An industrial plug needs a place for its rating and type marks, readable for years on building sites.

Requirements:
- It sits in a shallow recess on top of a moulded nylon shroud. The recess floor is a cylinder of 26.8 mm radius.
- The recess is 19 mm along the axis and 30.5 mm round the curve, with 2 mm corner radii. It is 0.3 mm deep.
- Nothing may stand above the recess, because hands and cables rub over the shroud.
- It meets rain, dirt and wiping, from −25 to +40 °C.
- It is applied last, on the finished plug, and must stay on without other parts.
- 100,000 are needed a year.

The surface curves one way only, so a flat sheet can wrap it without creases. I use self-adhesive polyester film, which withstands water and wiping.

At 0.1 mm thick it bends easily to the 26.8 mm radius and lies 0.2 mm below the recess edge, where rubbing hands are less likely to lift it. The outline is 18 mm by about 29.5 mm round the curve. That leaves 0.5 mm on every side for placing it.

Corners of 1.5 mm radius follow the recess and peel less readily than sharp ones. A steel-rule die kiss-cuts the film flat on its liner, ready to be peeled and applied.

The model, in CadQuery:

```python
"""Label."""

from math import degrees
import cadquery as cq

LABEL_ANGLE = 63
LABEL_L = 18
LABEL_T = 0.1
LABEL_CORNER = 1.5
LABEL_R = 26.8


def sector(r0, r1, z0, z1, angles):
    """Part of a ring round the shroud's axis, Z, between two angles from -X towards +Y, which is up."""
    return (
        cq.Workplane("XZ")
        .polyline([(r0, z0), (r1, z0), (r1, z1), (r0, z1)])
        .close()
        .revolve(angles[1] - angles[0], (0, 0, 0), (0, 1, 0))
        .rotate((0, 0, 0), (0, 0, 1), 180 - angles[1])
    )


margin = 0
t = LABEL_T

half_l, half_angle = LABEL_L / 2 + margin, LABEL_ANGLE / 2 + degrees(margin / LABEL_R)
body = (
    sector(LABEL_R, LABEL_R + t, -half_l, half_l, (90 - half_angle, 90 + half_angle))
    .edges()
    .filter(lambda e: e.Length() < 2 * t)
    .fillet(LABEL_CORNER + margin)
)

result = body
```
